Please design the holder for the air filter regulator on the left side of a benchtop robot.

- Wall: flat and upright, with two M4 threads 28 mm apart, 14 mm above the regulator's shoulder.
- Regulator: its neck is 30 mm in diameter, threaded, and stands 13 mm up from the shoulder. The neck's axis is 35 mm from the wall. A ring nut, 37 mm across and 10 mm high, clamps the holder against the shoulder, and a knob, 27 mm across, ends 42 mm above the shoulder.
- The filter bowl under the regulator ends 25 mm above the bench, too low to unscrew it there. Users must be able to take the whole air set off for this, without unscrewing anything from the wall or removing the knob.
- Load: about 0.3 kg of regulator and gauge, and the pull of a hand on the knob.
- 300 a year, indoors.

A round hole would hold the regulator well, but the air set could leave it only downwards. The knob needs 42 mm for that, and there are only 25 mm under the bowl. So the bracket is a fork, open away from the wall. With the nut slackened, the air set slides out sideways in one piece.

The slot is 30.5 mm wide for the 30 mm neck, and its round end centres the neck 35 mm from the wall. The prongs are 4.75 mm wide and reach 15 mm past the neck's axis, so the nut bears on both sides as well as at the back.

It is laser-cut from 2.28 mm steel, bent once and zinc-plated. Sheet and nut together take 12.3 mm of the 13 mm neck; a 4 mm sheet would leave the nut short of thread. The flange turns upwards along the wall, where the two screws sit 14 mm above the shoulder and can be reached once the air set is off.

The part in CadQuery (millimetres):

```python
"""Regulator bracket."""

import cadquery as cq

HEAVY = 2.28
HALF = 320
REGULATOR = (-355, 312, 101)  # its shoulder under the bracket
REGULATOR_SCREW = (14, 115)

CLEARANCE = {3: 3.4, 4: 4.5, 5: 5.5, 6: 6.6}

REGULATOR_NECK = 30

edge = -HALF - REGULATOR[0] - 2 * HEAVY
screw_z = REGULATOR_SCREW[1] - REGULATOR[2]
height = screw_z + 6

# sheet with its flange bent up, with an inside radius of HEAVY
bracket = (
    cq.Workplane("XZ")
    .moveTo(-15, 0)
    .lineTo(edge, 0)
    .tangentArcPoint((edge + 2 * HEAVY, 2 * HEAVY), relative=False)
    .lineTo(edge + 2 * HEAVY, height)
    .lineTo(edge + HEAVY, height)
    .lineTo(edge + HEAVY, 2 * HEAVY)
    .tangentArcPoint((edge, HEAVY), relative=False)
    .lineTo(-15, HEAVY)
    .close()
    .extrude(20, both=True)
    .edges("|Z and <X")
    .fillet(3)
)

# slot for the regulator's neck
neck = REGULATOR_NECK + 0.5
bracket = bracket.cut(
    cq.Workplane("XY").center(-20, 0).slot2D(40 + neck, neck).extrude(HEAVY)
)

# screw holes through the flange
bracket = (
    bracket.copyWorkplane(cq.Workplane("YZ", origin=(edge + 2 * HEAVY, 0, 0)))
    .pushPoints([(i * REGULATOR_SCREW[0], screw_z) for i in (-1, 1)])
    .hole(CLEARANCE[4], HEAVY + 0.5)
)

result = bracket
```
